A fishing seat box has a shallow tackle tray, a lid for it and a seat rim, all 445 x 280 mm outside. This part is the long side of all three, except at the front of the seat: five to a box, 15,000 a year.

- It fits between end walls whose inner faces are 427 mm apart. All the walls are 30 mm high.
- The end walls have one screw hole at each corner, 15 mm up and 5 mm in from the unit's outer face, for 3.5 mm tapping screws that run lengthwise into this part.
- A 1.2 mm panel, 269 mm wide, is the floor of the tray or the top of the lid. It must be held along its edge without fasteners.
- In the seat rim, clips hook inside the upper edge, and the seat's board presses down on that edge with up to 600 N, from 3 mm in from the outer face; there the wall stands on another along its whole length.
- Rain, mud and knocks.

One part has to serve as tray side, lid side and seat rim, so its section is the same either way up. It is a 6063-T6 extrusion sawn to 427 mm and anodised black, with no machining at all.

Along each edge runs a groove 1.5 mm high and 4 mm deep. The tray's floor uses the lower one and the lid's panel the upper, each with 0.5 mm of play at its edge. In the seat, the clips catch under the upper groove's lower lip.

At mid height is a 2.8 mm screw port, 5 mm from the outer face. It opens inwards through a narrow slot, so the die needs no core, and the tapping screws cut their own thread in its ends.

The web is 1.2 mm thick, with shallow ribs outside. Standing on the wall below, it takes 600 N as 600 / (1.2 x 427) = 1.2 MPa of plain pressure. But the seat's board bears inboard of the web, at worst on the edge's inner rim, 9 - 1.4 = 7.6 mm from the web's middle. That bends the web with 600 x 7.6 / (427 x 1.2² / 6) = 44.5 MPa. Together they make 46 MPa, and 6063-T6 yields at about 170 MPa.

CAD program (CadQuery, mm):

```python
"""Long wall."""

import cadquery as cq

PILOT = 2.8  # holes for 3.5 tapping screws
UNIT_W = 445
SHALLOW = 30
WALL_T = 9
WEB = 1.2
RIB = 0.8
GROOVE = 1.5
GROOVE_DEPTH = 4
PORT_Y, PORT_Z, PORT_D = 5, 15, 5.6
LONG_L = UNIT_W - 2 * WALL_T


def bar(y0, y1, z0, z1):
    """A full-length bar with the given section."""
    return cq.Workplane(origin=(0, y0, z0)).box(LONG_L, y1 - y0, z1 - z0, centered=(True, False, False))


# Ribbed outside, with a panel groove along each edge and an open screw port.
edge = 2 * WEB + GROOVE
rim = (
    bar(0, WALL_T, 0, WEB)
    .union(bar(0, RIB, 0, edge))
    .union(bar(WALL_T - GROOVE_DEPTH - WEB, WALL_T, 0, edge))
    .cut(bar(WALL_T - GROOVE_DEPTH, WALL_T, WEB, WEB + GROOVE))
)

wall = (
    bar(RIB, RIB + WEB, 0, SHALLOW)
    .union(rim)
    .union(rim.mirror("XY", (0, 0, SHALLOW / 2)))
    .union(bar(0, RIB, PORT_Z - 1.3, PORT_Z + 1.3))
    .union(bar(RIB + WEB / 2, WALL_T, PORT_Z - PORT_D / 2, PORT_Z + PORT_D / 2))
)
for rise in (-6.5, 6.5):
    wall = wall.union(bar(0, RIB, PORT_Z + rise - 1, PORT_Z + rise + 1))

end = cq.Workplane("YZ", origin=(-LONG_L / 2, 0, 0))
pilot = end.moveTo(PORT_Y, PORT_Z).circle(PILOT / 2).extrude(LONG_L)
slot = (
    end.polyline([
        (PORT_Y, PORT_Z - 0.7),
        (WALL_T, PORT_Z - 1.2),
        (WALL_T, PORT_Z + 1.2),
        (PORT_Y, PORT_Z + 0.7),
    ])
    .close()
    .extrude(LONG_L)
)

result = wall.cut(pilot).cut(slot)
```
